- Keeps the stem seal of a fuel nozzle's valve in place and guides the stem's outer end.
- Datum: the face of the body's boss, 20 mm across; depths run into the body.
- Body: M12 x 1 thread, 9 mm deep, drilled to 11 mm; then a 9.2 mm bore to 17.5 mm deep.
- O-ring 5.8 x 1.9 at the bottom of that bore; it needs 2.5 mm of length.
- Stem: 5.95 mm, sliding 7 mm, in line with a 6.03 mm bore beyond the seal.
- The lever comes within 5 mm of the face, 7 mm below the stem's axis.
- 5.2 bar behind the seal. Must not shake loose; fitted with a spanner.
- 20,000 a year; diesel, rain, -20 to 50 °C.

Two jobs meet here, and guiding is the harder: a thread alone would not line the bore up with the one in the body. So a plain nose of 9.15 mm runs in the 9.2 mm bore and centres the part, while the thread only pulls it home.

The nose ends 15 mm deep, which leaves the O-ring its 2.5 mm. The stem bore is 6.03 mm over the full 18.5 mm length, a long guide close to where the lever pushes.

Brass C360 slides well on stainless and turns cleanly from hexagon bar in one chucking, so nose, thread and bore run true. The 14 mm hexagon is 3.5 mm thick, clear of the lever. A relief under it lets it seat flat on the boss. Pressure pushes with only 0.52 MPa x 39 mm² = 20 N, so locking sealant is enough to hold the thread.

The part in CadQuery (millimetres):

```python
"""Gland."""

import math

import cadquery as cq

STEM_BORE = 6.03
GLAND_THREAD = 12
GLAND_THREAD_END = 7.5
GLAND_HEX = 14
GLAND_HEAD = 3.5
PACKING_D = 9.2
PACKING_DEPTH = 17.5
PACKING_W = 2.5


def turned(*corners):
    """An outline of radii and heights, revolved about z."""
    return cq.Workplane("XZ").polyline(corners).close().revolve(360, (0, 0), (0, 1))


r, nose, top = GLAND_THREAD / 2, PACKING_D / 2 - 0.025, PACKING_DEPTH - PACKING_W
gland = (
    cq.Workplane("XY")
    .polygon(6, GLAND_HEX / math.cos(math.pi / 6))
    .extrude(-GLAND_HEAD)
    .union(turned((0, 0), (r - 0.8, 0), (r - 0.8, 2), (r, 2), (r, GLAND_THREAD_END - 0.7), (r - 0.7, GLAND_THREAD_END),
                  (nose, GLAND_THREAD_END), (nose, top), (0, top)))
    .faces(">Z")
    .workplane(origin=(0, 0, 0))
    .hole(STEM_BORE)
)

result = gland
```
